A propeller shaft of 12 mm, turning at up to 1,450 rpm, leaves its housing through two seals in a row, and this part sits between them. The outer seal, 12 × 26 × 7 mm, lies in a 26 mm counterbore with its back 6 mm from the counterbore's shoulder. The inner seal, 22 mm across, ends level with that shoulder, whose flat begins at radius 11.3. At 300 m the outer seal is pushed inward by 3 MPa, or 1.25 kN. That force must reach the shoulder without loading the inner seal, and the seal's back must be held close to the shaft so that it can't creep into the gap. Room for grease is wanted between the seals. Twelve a year, in grease and possibly sea water.

This ring is a prop and a grease cup in one. I turn it from acetal bar, which doesn't corrode and won't score the shaft if it touches.

It is 25.8 mm across, to slide into the 26 mm counterbore, and 6 mm long, to fill the space exactly. Its rim stands on the shoulder: 1,250 N on about 120 mm² is 10 MPa, well within what acetal bears.

If that end were flat all over, it would cover the inner seal's edge, from radius 9 to 11, with no gap. A seal a tenth too wide, or the few hundredths by which the ring dishes under load, would put part of the force on that seal. So the face has a relief, 0.5 mm deep from the bore out to 22.6 mm across; the rim keeps its 120 mm² on the shoulder.

The bore has two steps. The 3 mm next to the outer seal are bored to 12.5 mm, about 0.25 mm off the shaft all round, and hold the seal's back. Where this lip overhangs by 2.75 mm, 3 MPa bends it with under 8 MPa.

The next 2.5 mm, up to the relief, are bored to 18 mm. Together with the relief and the shaft they form a chamber of about 0.5 ml for grease, open toward the inner seal.

CAD program (build123d, mm):

```python
"""Seal spacer, about the shaft's axis, X. The counterbore's shoulder is at x = 1913, the outer seal's back at x = 1919."""

from build123d import *

def outline(points, plane=Plane.XY):
    """A closed sketch. A third number on a point makes the way to it an arc of that radius."""
    with BuildSketch(plane) as sketch:
        with BuildLine():
            for a, b in zip(points, [*points[1:], points[0]]):
                if len(b) > 2:
                    RadiusArc(a[:2], b[:2], b[2])
                else:
                    Line(a[:2], b[:2])
        make_face()
    return sketch.sketch


def half_section(outside, inside=None, plane=Plane.XY):
    inside = inside or [(outside[0][0], 0), (outside[-1][0], 0)]
    return outline([*outside, *inside[::-1]], plane)


END_CONE_TO = 1929
OUTER_SEAL = (12, 26, 7)
SEAL_SPACER_L = 6
SEAL_PLATE_T = 3
SEAL_NECK_R, GREASE_R = 6.25, 9
SEAL_RELIEF, SEAL_RELIEF_R = 0.5, 11.3  # keeps the ring off the inner seal's edge; the shoulder's flat begins at this radius
SEAL_PLATE_X = END_CONE_TO - SEAL_PLATE_T
OUTER_SEAL_X = SEAL_PLATE_X - OUTER_SEAL[2]
SEAL_SPACER_X = OUTER_SEAL_X - SEAL_SPACER_L
SEAL_SPACER_OUTSIDE = [(x, OUTER_SEAL[1] / 2 - 0.1) for x in (SEAL_SPACER_X, OUTER_SEAL_X)]
SEAL_SPACER_INSIDE = [(SEAL_SPACER_X, SEAL_RELIEF_R), (SEAL_SPACER_X + SEAL_RELIEF, SEAL_RELIEF_R), (SEAL_SPACER_X + SEAL_RELIEF, GREASE_R),
                      (OUTER_SEAL_X - 3, GREASE_R), (OUTER_SEAL_X - 3, SEAL_NECK_R), (OUTER_SEAL_X, SEAL_NECK_R)]

with BuildPart() as spacer:
    revolve(half_section(SEAL_SPACER_OUTSIDE, SEAL_SPACER_INSIDE), Axis.X)

result = spacer.part
```
